Job: the rod of a single-acting cylinder in a lift table, two per table and 600 a year. It only pushes.

Zero is the piston's seat. The piston has a 24 mm bore and is 60 long; an M20 lock nut holds it and needs 28 mm of thread beyond. Oil at 170 bar must not creep through between rod and piston. At the far end a steel eye sits with its flat foot 793 mm from zero; the foot has a hole 24 wide and 15 deep for centring.

The barrel's bore is 60 mm. The gland will be bored to your diameter, if it is a standard seal size. Stroke is 654 mm, and the fully extended cylinder is 1668 mm between pins.

The push reaches 48 kN. Rooms are dusty, and the rod is exposed when the table is up. Expect 100,000 strokes.

Buckling sets the diameter. Treated as a 40 mm column over the whole 1668 mm, the rod fails at 92 kN, 1.9 times the push. At 30 mm it would fail at 29 kN. I take 40, a standard seal size.

The piston sits on a 24 mm spigot against the rod's shoulder. After the edge chamfer, and one in the piston's bore, about 560 mm² bear, so 48 kN gives 86 N/mm². A groove in the spigot holds a 21 × 2 O-ring against creeping oil. Below it the rod steps down to the M20 thread.

A second spigot, 14 long, centres the eye, and a 3 mm chamfer beside it makes the weld groove.

The rod is bright C45 bar. Only its ends are turned; then it is ground to 39.96. The eye is welded on before hard chrome brings it to 40, so heat cannot harm the chrome, which resists dust and rust. A chamfer at the piston end eases it through the seals.

The model, in CadQuery:

```python
"""Piston rod. The piston's shoulder is on z = 0; the chrome brings the rod to size."""

import math
import cadquery as cq

RAIL_T = 8
CLOSED_H, RAISED_H = 400, 2400
DECK_T = 4
DECK_UNDER = CLOSED_H - DECK_T
TRACK_T = 20
ARM_L = 1700
ARM_H = 100
BOSS_D = 54
END_V = ARM_H / 2 - BOSS_D / 2
END_U = math.sqrt((ARM_L / 2) ** 2 - END_V**2)
ROLLER_D = 64
PIVOT_Z = RAIL_T + ROLLER_D / 2
PIVOT_DROP = TRACK_T + ROLLER_D / 2  # of the upper pins, under the deck
STAGE = (DECK_UNDER - PIVOT_DROP - PIVOT_Z) / 2
TOP_STAGE = STAGE + (RAISED_H - CLOSED_H) / 2
PIN_PLAY = 0.04
SHAFT_AT = (-672, -18)
ROD_PIN_AT = (-300, 87)
ROD_D = 40
CHROME = 0.02
BARREL_TOP = 945
GLAND_L = 70
PISTON_L = 60
SPIGOT_D = 24
NUT_THREAD = 20
NUT_THREAD_L = 28
STOP_TUBE_L = 50
EYE_REACH, EYE_SPIGOT = 50, 15
SPIGOT_RING_Z = 40
SPIGOT_GROOVE = (SPIGOT_RING_Z - PISTON_L - 1.4, (21, 2.8))


def spot(stage, at):
    """The point (u, v) of an inner arm, as (x, z) from the arm's middle."""
    tilt = math.asin(stage / ARM_L) - math.atan2(END_V, END_U)
    u, v = at
    return u * math.cos(tilt) - v * math.sin(tilt), u * math.sin(tilt) + v * math.cos(tilt)


def cylinder_line(stage):
    """From the cylinders' foot pin to their rod pin."""
    rod_x, rod_z = spot(stage, ROD_PIN_AT)  # on the upper inner arm
    foot_x, foot_z = spot(stage, SHAFT_AT)  # on the lower outer arm, which is turned half round z
    return cq.Vector(rod_x + foot_x, 0, stage + rod_z - foot_z)


CLOSED_L = cylinder_line(STAGE).Length
STROKE = cylinder_line(TOP_STAGE).Length - CLOSED_L
PISTON_TOP = BARREL_TOP - GLAND_L - STOP_TUBE_L - STROKE
ROD_L = CLOSED_L - EYE_REACH - PISTON_TOP


def groove(r, start, size):
    """The four corners of a groove (diameter, width) in a turned outline."""
    return [(r, start), (size[0] / 2, start), (size[0] / 2, start + size[1]), (r, start + size[1])]


r, spigot, thread, end = ROD_D / 2 - CHROME, (SPIGOT_D - PIN_PLAY) / 2, NUT_THREAD / 2, -PISTON_L - NUT_THREAD_L

profile = [
    (0, end),
    (thread - 2, end),
    (thread, end + 2),
    (thread, 6 - PISTON_L),
    (spigot, 10 - PISTON_L),
    *groove(spigot, *SPIGOT_GROOVE),
    (spigot, 0),
    (r - 1.5, 0),
    (r, 4),
    (r, ROD_L - 3),
    (r - 3, ROD_L),
    (spigot, ROD_L),
    (spigot, ROD_L + EYE_SPIGOT - 2),
    (spigot - 1, ROD_L + EYE_SPIGOT - 1),
    (0, ROD_L + EYE_SPIGOT - 1),
]

result = cq.Workplane("XZ").polyline(profile).close().revolve(360, (0, 0, 0), (0, 1, 0))
```
